A squeeze lever swings 19.7° on this pin at the heel of a syringe's handle. Measured along the pin from the middle, the handle's lugs fill 7.4 to 9.7 mm on both sides with 4.6 mm holes, and the lever's cheeks fill 10.1 to 12.3 mm, with a 4.6 mm hole on the near side and 3.7 mm on the far side; a return spring's coil, 13.7 mm wide and 15.5 mm inside, hangs round the middle. The spring presses on the pin with up to 45 N and the lever with 57 N, the pin must never work loose in use or in boiling, it may stand out 3 mm at each side, and 100,000 a year are fitted.

The pin goes in from one side and must stay for life, so it gets a head at the near end and a stud at the far end that is heat-staked after fitting. That calls for a thermoplastic; acetal also runs dry against the lugs and does not rust.

The shank is 4.3 mm, with 0.3 mm of play in the 4.6 mm holes. The spring bends it with about 116 N mm between the lugs, and the lever adds 28.5 N × 2.6 mm = 74 N mm. Even if both add up, 190 / 7.8 mm³ gives 24 MPa.

At 10 mm the shank steps down to a 3.5 mm stud, still solid, which passes the far cheek. The stake spreads to 6.5 mm, so the cheek is held between step and stake. The model shows the pin staked; it is moulded with a straight 3.5 mm stud, which must stand 4 mm past the cheek: the stake takes 35.5 mm³ and the play in the cheek's hole 2.5 mm³, and 38 mm³ / 9.6 mm² = 4 mm. The 7.7 mm head is 1.7 mm thick and domed. The mould parts along the axis.

The model, in CadQuery:

```python
"""Hinge pin, drawn as staked, not as moulded. A solid pin; its stud passes the far cheek and is heat staked over it"""

import cadquery as cq

PIN_HEAD_D, PIN_HEAD_T, PIN_Y = 7.7, 1.7, 12.3
PIN_D = 4.3
PIN_END_D = 3.5
PIN_SHOULDER = 10
STAKE_D = 6.5
STAKE_T = 1.6


def dome_radius(rim, height):
    """Radius of the sphere whose cap has this rim radius and height"""
    return (rim**2 + height**2) / (2 * height)


r, end, head = PIN_D / 2, PIN_END_D / 2, PIN_HEAD_D / 2
pin = (
    cq.Workplane("XY")
    .moveTo(0, PIN_Y + STAKE_T)
    .radiusArc((STAKE_D / 2, PIN_Y + 0.5), dome_radius(STAKE_D / 2, STAKE_T - 0.5))
    .lineTo(STAKE_D / 2, PIN_Y)
    .lineTo(end, PIN_Y)
    .lineTo(end, PIN_SHOULDER)
    .lineTo(r - 0.2, PIN_SHOULDER)
    .lineTo(r, PIN_SHOULDER - 0.3)
    .lineTo(r, -PIN_Y)
    .lineTo(head, -PIN_Y)
    .lineTo(head, -PIN_Y - 0.8)
    .radiusArc((0, -PIN_Y - PIN_HEAD_T), dome_radius(head, PIN_HEAD_T - 0.8))
    .close()
    .revolve(360, (0, 0, 0), (0, 1, 0))
)

result = pin
```
